The rear panel of our liquid handler's X housing carries the power inlet and gives access to the controller's connectors. x is from mid-width, y rearward from the housing's front, z up from the lead screw; all x values are seen from the front.

It lies on the beam's rear face, y 140.5, which has M4 threads at x ±240, z 4 and -38. The upper cover ends at z 14.5. The lower cover's floor, top at z -124.5, has screw holes for M3 at x 0 and ±240, y 129, and must be held from above. The uprights are 538 mm apart, with lands 4 mm proud that end at y 140.

Plugs need 35 x 16 mm at (-158, -67.6), 34 x 17 at (-110, -68.9) and 26 x 16 at (-66, -68.1). A 12 mm threaded socket sits at (165, -85), a snap-in switch for a 19.2 x 13 cut-out at (205, -85). Unplugging takes 8 N. The controller, x -200 to -40, needs air. 400 a year.

Nearly everything here is a hole in a flat wall, so laser-cut sheet with a single fold is enough: 5052, 1.52 mm thick, powder coated. The 8 N of a plug is a light load for it.

The wall is 537 mm long and 138 mm high, which leaves 0.5 mm below the upper cover and at each upright. At the bottom it folds 22 mm forward, and this flange lies on the lower cover's floor. Three 4.2 mm holes in it take self-clinching M3 nuts, since 1.52 mm of aluminium is too thin for a lasting M3 thread. The flange's ends are cut back 4 mm, because the uprights' lands stand in their way.

The connector openings have 1 mm corners. The socket's hole is 12.2 mm, and the switch has its own cut-out.

Sixteen upright slots, 22 x 4 mm, sit below the connectors over the controller's length. Together they open about 13.5 cm² for its warm air, and they face away from the racks, where liquid is spilt.

The model, in CadQuery:

```python
"""Rear panel."""

import cadquery as cq

CLEARANCE = {3: 3.4, 4: 4.5, 5: 5.5}
CLINCH_HOLE = 4.2
SHEET = 1.52
DEPTH = 142
BOTTOM = -126
INSIDE, LAND = 269, 4
HALF_SPAN = INSIDE - LAND
COVER_HALF = INSIDE - 0.5
REAR_SEAM = 14
WEB_T = 8
SHELF = -43
BEAM_BOTTOM = SHELF - WEB_T
BOARD_T = 1.6
CONTROLLER_AT = (-120, 98)
CONTROLLER_LIFT = 10
Z_PORT, HOST_PORT, CONTACT_PORT, SOCKET_AT, SWITCH_AT = -54, -10, 38, (165, -85), (205, -85)  # rear connections
SWITCH_CUT = (19.2, 13)
PANEL_SCREWS = [(x, z) for x in (-240, 240) for z in (4, -38)]
LOWER_COVER_SCREWS = [(x, DEPTH - 13) for x in (-240, 0, 240)]

port_z = BEAM_BOTTOM - CONTROLLER_LIFT - BOARD_T
underside = BOTTOM + SHEET

# Folded sheet
panel = (
    cq.Workplane("YZ")
    .polyline([
        (DEPTH, REAR_SEAM),
        (DEPTH, underside),
        (DEPTH - 22, underside),
        (DEPTH - 22, underside + SHEET),
        (DEPTH - SHEET, underside + SHEET),
        (DEPTH - SHEET, REAR_SEAM),
    ])
    .close()
    .extrude(COVER_HALF, both=True)
)
panel = panel.edges(cq.selectors.NearestToPointSelector((0, DEPTH, underside))).fillet(2 * SHEET)
panel = panel.edges(cq.selectors.NearestToPointSelector((0, DEPTH - SHEET, underside + SHEET))).fillet(SHEET)

# Notches at the ends of the fold
notch_w = COVER_HALF - HALF_SPAN + 0.5
for x in (-COVER_HALF, HALF_SPAN - 0.5):
    notch = cq.Workplane("XY", origin=(x, DEPTH - 22, BOTTOM)).box(notch_w, 22, 3 * SHEET + 0.5, centered=False)
    panel = panel.cut(notch)

# Openings for the controller's ports
rear = cq.Workplane("XZ", origin=(0, DEPTH, 0))
for port, drop, width, height in (
    (Z_PORT, 5.5, 26, 16),
    (HOST_PORT, 6.3, 34, 17),
    (CONTACT_PORT, 5, 35, 16),
):
    opening = (
        rear.pushPoints([(CONTROLLER_AT[0] - port, port_z - drop)])
        .rect(width, height)
        .extrude(SHEET)
        .edges("|Y")
        .fillet(1)
    )
    panel = panel.cut(opening)

# Power socket, switch and vents
panel = panel.cut(rear.pushPoints([SOCKET_AT]).circle(6.1).extrude(SHEET))
panel = panel.cut(rear.pushPoints([SWITCH_AT]).rect(*SWITCH_CUT).extrude(SHEET))
vents = (
    cq.Workplane("XZ", origin=(CONTROLLER_AT[0], DEPTH, -98))
    .rarray(10, 1, 16, 1)
    .slot2D(22, 4, 90)
    .extrude(SHEET)
)
panel = panel.cut(vents)

# Screw holes
panel = panel.cut(rear.pushPoints(PANEL_SCREWS).circle(CLEARANCE[4] / 2).extrude(SHEET))
panel = panel.cut(
    cq.Workplane("XY", origin=(0, 0, underside))
    .pushPoints(LOWER_COVER_SCREWS)
    .circle(CLINCH_HOLE / 2)
    .extrude(SHEET)
)

result = panel
```
